Close the top of a delivery robot's round base. Staff see this face, wipe it, and tow a dead robot from it with up to 50 N.

Datum: the base's axis, x left, y rearward. The ring of side panels has an inside radius of 248.5 mm; the cover should end flush with its upper edge. A frame plate lies 13 mm below that edge, with M4 threads at (±100, ±200). A neck 290 mm square rises through the middle; the cover goes on over it, before the bin.

It carries:
- a tow handle, M4 from below at (−71, −213) and (−3, −213)
- a 16 mm push button at (−80, −162)
- a 22 mm key switch at (0, 200), whose anti-turn lug, 3 wide, points to +y and reaches 12.7 from its middle

We need 50 a year.

Standard 10 mm spacers on the frame's threads leave 3 mm to the ring's edge, so 3 mm sheet finishes flush. I take 5052-H32, laser cut flat and powder coated black. All the openings come in the same cut.

The disc's radius is 248, half a millimetre inside the ring. The neck's opening is 294 square, 2 mm clear on each side, so two coated parts pass without scraping. The narrowest band, outside the opening's corners, is still 41 mm wide, so one piece can go right round the neck.

Screw holes are 5 mm for M4, to let the cover centre itself in the ring. The key switch gets a 22.4 mm hole with a 3.4 mm notch, since turning the key would otherwise turn the whole switch. The upper edges at the rim and round the neck are broken by 0.3 where a cloth or hand runs along them.

The model, in CadQuery:

```python
"""Top cover."""

import cadquery as cq

CLEAR = {3: 3.4, 4: 4.5, 5: 5.5, 6: 6.6}
EDGE_BREAK = 0.3  # cut edges that a hand meets are broken: a sheet's outline, and its larger openings
COVER_T = 3
COVER_R = 248
COVER_SCREWS = [(x, y) for x in (-100, 100) for y in (-200, 200)]  # the front two flank the handle
HANDLE_AT = (-37, -213)
HANDLE_SPAN = 68
POWER_BUTTON_AT = (-80, -162)
RELEASE_AT = (0, 200)  # the brake release's key switch, behind the neck
KEY_NOTCH = (3.2, 12.95)
BUTTON_D = 16
PANEL_PLAY = 0.2
NECK_W = 290
SWITCH_D = 22


def pattern(span, centre=(0, 0)):
    """The corners of a rectangle of holes; two holes where one side is 0."""
    return sorted({(centre[0] + i * span[0] / 2, centre[1] + j * span[1] / 2) for i in (-1, 1) for j in (-1, 1)})


neck = cq.Workplane("XY").rect(NECK_W + 4, NECK_W + 4).extrude(COVER_T).edges("|Z").fillet(3)
notch_length = KEY_NOTCH[1] + PANEL_PLAY

cover = (
    cq.Workplane("XY")
    .circle(COVER_R)
    .extrude(COVER_T)
    .cut(neck)
    .faces(">Z")
    .edges()
    .chamfer(EDGE_BREAK)
    .faces(">Z")
    .workplane(origin=(0, 0, COVER_T))
    .pushPoints(COVER_SCREWS + pattern((HANDLE_SPAN, 0), HANDLE_AT))
    .hole(CLEAR[4] + 0.5)
    .pushPoints([POWER_BUTTON_AT])
    .hole(BUTTON_D + PANEL_PLAY)
    .pushPoints([RELEASE_AT])
    .hole(SWITCH_D + 2 * PANEL_PLAY)
    .pushPoints([(RELEASE_AT[0], RELEASE_AT[1] + notch_length / 2)])
    .rect(KEY_NOTCH[0] + PANEL_PLAY, notch_length)
    .cutThruAll()
)

result = cover
```
